A wheel motor on a field robot sits in a level aluminium tube, 95 mm outside and 91 inside, and needs a removable closure on the tube's open end. Take that end face as datum. The motor's cable socket is 16 mm across and stands 1 mm out of the tube. A 7 mm cable lies along the inside of the tube's top, 41 mm from the axis, and turns down to the socket just inside the end. Nothing sharp may come near it. Crop leaves brush the closure, and it is splashed with mud, rain and weedkiller and hosed down. It carries no load beyond knocks, and comes off when the cable has to be unplugged. Build quantity is 40 a year.

Forty a year don't pay for a mould, and an internal groove would complicate one. I print the cap in PA12 powder and dye it yellow.

It is a cup 104 mm across and 30 long. The skirt slides 18 mm over the tube until an inner step meets the tube's end. Beyond it a hollow 9 mm deep leaves room for the socket, closed by a 3 mm wall.

A groove in the skirt holds an O-ring 95 × 2.5. The groove leaves 1.9 mm over the tube, so the cord is squeezed by about a quarter.

Three radial screws hold the cap, 5.5 mm from its rim. One is at the bottom and two stand 60° from the top, so their points stay away from the cable. They pierce the tube, and their threads have to close those holes. The holes lie on the wet side of the O-ring, and bare tapping threads weep under a hose, so each screw is set in fresh silicone sealant whenever the cap goes on. The heads are sunk 2 mm, and the outer edge is rounded by 5 so that leaves slide off.

The part in CadQuery (millimetres):

```python
"""Motor cap. z runs along the axis of the tube (the can) and into it; the tube's end face, the datum, lies at z = -126. y is up."""

from math import cos, radians, sin
import cadquery as cq

CAN_D = 95
CAN_WALL = 2
CAN_END = -126
CAP_D, CAP_Z, CAP_SCREW_Z = 104, (-138, -108), -113.5
CAP_SCREWS = (3, 30)  # count and first angle: their points stand clear of the cable at the can's top
CAP_GROOVE = (98.8, 3.3)
CAP_GROOVE_Z = -121.5


def ring_of(radius, count, start=0):
    return [(radius * cos(a), radius * sin(a)) for a in (radians(start + 360 * k / count) for k in range(count))]


cap = (
    cq.Workplane("XY", origin=(0, 0, CAP_Z[0]))
    .circle(CAP_D / 2)
    .extrude(CAP_Z[1] - CAP_Z[0])
    .faces("<Z")
    .edges()
    .fillet(5)
    .faces(">Z")
    .workplane(origin=(0, 0, CAP_Z[1]))
    .cboreHole(CAN_D - 2 * CAN_WALL, CAN_D + 0.8, CAP_Z[1] - CAN_END, CAP_Z[1] - CAP_Z[0] - 3)
)
groove = (
    cq.Workplane("XY", origin=(0, 0, CAP_GROOVE_Z - CAP_GROOVE[1] / 2))
    .circle(CAP_GROOVE[0] / 2)
    .extrude(CAP_GROOVE[1])
)
cap = cap.cut(groove)
for x, y in ring_of(CAP_D / 2, *CAP_SCREWS):
    facing = cq.Plane(origin=(x, y, CAP_SCREW_Z), xDir=(0, 0, 1), normal=(x, y, 0))
    cap = cap.copyWorkplane(cq.Workplane(facing)).cboreHole(3.9, 7.2, 2, 6)

result = cap
```
